- Holds the two flat plates of a drone's centre frame 28 mm apart, face to face.
- From below, an M3 x 8 screw comes through a cover and plate, 3.1 mm together. From above, another comes through 1.5 mm of plate, or 2.7 mm where a battery tray lies on it. Both screws are on the post's axis, in 3.4 mm holes.
- The nearest neighbour, a power plug, stands 5 mm from that axis.
- In a hard landing the battery presses down with about 160 N per post.
- Used outdoors, in damp air.
- 2,400 a year.

The load is small, so the threads set the size. A 7 mm bar leaves 2 mm of wall round an M3 thread and stays 1.5 mm clear of the nearest plug. At the threaded section 160 N makes only 5 MPa, so 6061 is enough.

The longest reach of a screw is 8 - 1.5 = 6.5 mm. Each end is therefore tapped 7.5 mm deep, with 1.5 mm of run-out and the drill's point below. The two blind holes leave about 8.5 mm of solid metal between them, so the screws cannot meet.

A plain round piece with a hole in each end comes complete off a lathe. The length of 28 mm is the size that matters, because it spaces the plates. Both ends have a 0.5 mm chamfer, which leaves a 6 mm seat against the plate.

CAD program (build123d, mm):

```python
"""Frame post."""

import functools
from build123d import *

PITCH = {2.5: 0.45, 3: 0.5, 4: 0.7}
TAP_DEPTH = 7.5
TAP_RUN_OUT = 1.5
DRILL_POINT = 0.3  # height of a 118 degree point, in diameters
EDGE = 0.5
FRAME_GAP = 28
POST_D = 7
LOW = (Align.CENTER, Align.CENTER, Align.MIN)
FLIP = Rot(180, 0, 0)


def half_section(points, axis=Axis.Z):
    """Half section of a round piece from (diameter, place along the axis) pairs."""
    flat = [(d / 2, 0, h) if axis == Axis.Z else (h, 0, d / 2) for d, h in points]
    return Face(Wire.make_polygon(flat))


@functools.cache
def tapped(size, depth=TAP_DEPTH, run_out=TAP_RUN_OUT):
    """A blind tapped hole down from z = 0, with its run-out and drill point."""
    core, floor = size - PITCH[size], -depth - run_out
    return Solid.revolve(half_section([(0, 0), (size, 0), (size, -depth), (core, -depth), (core, floor), (0, floor - DRILL_POINT * core)]), 360, Axis.Z)


length = FRAME_GAP

with BuildPart() as rod:
    Cylinder(POST_D / 2, length, align=LOW)
    chamfer(rod.edges().filter_by(GeomType.CIRCLE), EDGE)
    with Locations(FLIP, Pos(0, 0, length)):
        add(tapped(3), mode=Mode.SUBTRACT)

result = rod.part
```
